Each jaw of a robot's gripper hangs on two parallel bars. One is driven; this one only keeps the jaw from tilting.

- Pivots: 150 mm apart, the same as on the driven bar. Both turn on 8 mm shoulder screws.
- Side guidance: one end swings between two plates 20 mm apart, the other in a 20 mm slot in the jaw. The bar should keep the jaw from wobbling sideways.
- Motion: from 14° inward to 5° outward.
- Neighbour: the driven bar's edge comes within 28 mm of this bar's centre line.
- Load: up to 1,000 N along the bar, and 9 N m sideways from a 20 kg load on the gripper.
- Conditions: wet, dirty, rarely greased.
- Quantity: 10 a year.

Guidance sets the thickness, not strength. At 19.6 mm the bar fills the 20 mm gaps with 0.2 mm a side, so the jaw can hardly rock sideways.

With that thickness the loads are small. Across a pivot, 14 × 19.6 mm of metal remains: 1,000 N gives 3.6 MPa in tension, and 9 N m sideways gives 10 MPa. The pressure on the screw is 1,000 / (8 × 19.6) = 6.4 MPa, low enough to do without bushes at this slow swing.

The width is 22 mm with round ends, which leaves 7 mm round each hole and 17 mm to the driven bar at the closest.

It is milled from 7075-T6, whose hardness helps the plain bores. Both are finished to fit the 8 mm screws, since play there shows up at the jaw's tip.

The part in FreeCAD (millimetres):

```python
"""Guide link."""

import FreeCAD as App
import Part
from FreeCAD import Vector

length = 150
width = 22
thick = 19.6
pin = 8

r = width / 2
z = -thick / 2

outline = Part.Wire([
    Part.LineSegment(Vector(0, -r, z), Vector(length, -r, z)).toShape(),
    Part.Arc(Vector(length, -r, z), Vector(length + r, 0, z), Vector(length, r, z)).toShape(),
    Part.LineSegment(Vector(length, r, z), Vector(0, r, z)).toShape(),
    Part.Arc(Vector(0, r, z), Vector(-r, 0, z), Vector(0, -r, z)).toShape(),
])
link = Part.Face(outline).extrude(Vector(0, 0, thick))

for x in (0, length):
    link = link.cut(Part.makeCylinder(pin / 2, thick + 2, Vector(x, 0, z - 1)))

result = link
Part.show(result)
```
